Each time the cells of a bath toy are changed, their holder slides up to a plastic bulkhead 1.5 mm thick, and this part must carry up to 0.75 A from the holder's flat metal pad to a soldered wire behind the bulkhead. With zero at the bulkhead's rear face and on the hull's axis, the pad's face lies 1.3 mm forward and spans heights from -9.3 to +2.7 mm, a window 6.4 mm wide is open from -9.8 to +4.8 mm, and two plastic studs of 1.5 mm stand aft at +7.1 and +11.5 mm, to be heat-staked over the part with heads of 2.6 mm. The air is damp at times, and 200,000 are needed a year.

The pad comes and goes, so the contact has to be a spring. One strip of phosphor bronze, 0.2 mm thick and 4 mm wide, serves as spring, conductor and solder tag. It is stamped and nickel plated against damp.

Two 1.6 mm holes fit over the studs and stop it turning, and the staked heads keep the pad from pushing it off. Below them the finger passes through the window to a rounded nose 5 mm below the axis. The pad bends the strip away from the bulkhead, so it flexes from the lower head's edge at +5.8 mm, 10.8 mm from the nose. The pad presses it back by 1.1 mm, which gives 3 x 110,000 x 0.00267 x 1.1 / 10.8³ = 0.77 N at about 310 MPa, within hard-rolled strip.

The program draws the finger free, with its nose 2.4 mm forward of the bulkhead's rear face. With the nose at 1.3 mm, level with the pad's face, it would only touch the pad, with no force. The bend at the window's top is therefore set 6.5° further forward than that, which gives the 1.1 mm of press.

The tip bends back, so the pad meets a curve and not a cut edge. At the top, a 3 mm tag turns aft for the wire, with the studs between the soldering heat and the spring.

CAD program (OpenSCAD, mm):

```openscad
// Motor contact, drawn free, as it is formed; the pad presses its finger back.

$fn = 96;
eps = 0.01;

BULKHEAD = 1.5;
WINDOW_HIGH = 4.8;
STUD_Z = [7.1, 11.5];
STRIP = 0.2;
BEND_R = 0.6;
TIP_L = 1.6;
TIP_ANGLE = 30;
FINGER_W = 4;
FINGER_TOP = 14.6;
FINGER_Z = -5;
TAG_L = 3;
STUD_HOLE = 1.6;
FINGER_PRESS = 1.1;  // how far the free nose stands forward of the pad's face

function heading(a, b) = atan2(b.y - a.y, b.x - a.x);
function normal(angle) = [-sin(angle), cos(angle)];

// One bend of a line at corner b, moved to its left by side.
function bend(a, b, c, r, side) =
    let (
        start = heading(a, b),
        turn = (heading(b, c) - start + 540) % 360 - 180,
        way = sign(turn),
        centre = b - r * tan(abs(turn) / 2) * [cos(start), sin(start)] + way * r * normal(start),
        steps = max(2, ceil($fn * abs(turn) / 360))
    )
    [for (i = [0 : steps]) centre + (side - way * r) * normal(start + turn * i / steps)];

// A line with rounded corners, moved to its left by side.
function edge(line, r, side) =
    let (n = len(line) - 1)
    [
        line[0] + side * normal(heading(line[0], line[1])),
        for (i = [1 : n - 1]) each bend(line[i - 1], line[i], line[i + 1], r, side),
        line[n] + side * normal(heading(line[n - 1], line[n]))
    ];

// The edge of a bent strip, from the corners of its middle line.
module strip(line, thick = STRIP) {
    r = (BEND_R / STRIP + 0.5) * thick;
    left = edge(line, r, thick / 2);
    right = edge(line, r, -thick / 2);
    polygon(concat(left, [for (i = [len(right) - 1 : -1 : 0]) right[i]]));
}

function nose_corner(knee, crest, way, corner, rounds = 5) =
    rounds == 0 ? corner :
    let (
        lean = atan2(abs(corner.x - knee.x), knee.y - corner.y),
        half = (lean + TIP_ANGLE) / 2,
        to_centre = (BEND_R + STRIP / 2) / cos(half)
    )
    nose_corner(knee, crest, way,
        [crest.x + way * (to_centre * cos(half - lean) - BEND_R - STRIP), crest.y],
        rounds - 1);

// The last two corners of a spring finger whose round nose just reaches crest, on the side that way points to.
function nose_of(knee, crest, way) =
    let (corner = nose_corner(knee, crest, way, crest))
    [corner, corner + TIP_L * [-way * sin(TIP_ANGLE), -cos(TIP_ANGLE)]];

// A motor contact in X and Z, from the back of the bulkhead: solder tag, base, spring finger.
function finger_line() =
    let (base = STRIP / 2, knee = WINDOW_HIGH - 0.3)
    concat(
        [[TAG_L, FINGER_TOP], [base, FINGER_TOP], [base, knee]],
        nose_of([base, knee], [STRIP - BULKHEAD - FINGER_PRESS, FINGER_Z], -1)
    );

module contact() {
    difference() {
        rotate([90, 0, 0])
            linear_extrude(height = FINGER_W, center = true)
                strip(finger_line());
        for (z = STUD_Z)
            translate([-eps, 0, z])
                rotate([0, 90, 0])
                    cylinder(h = STRIP + 2 * eps, d = STUD_HOLE);
    }
}

contact();
```
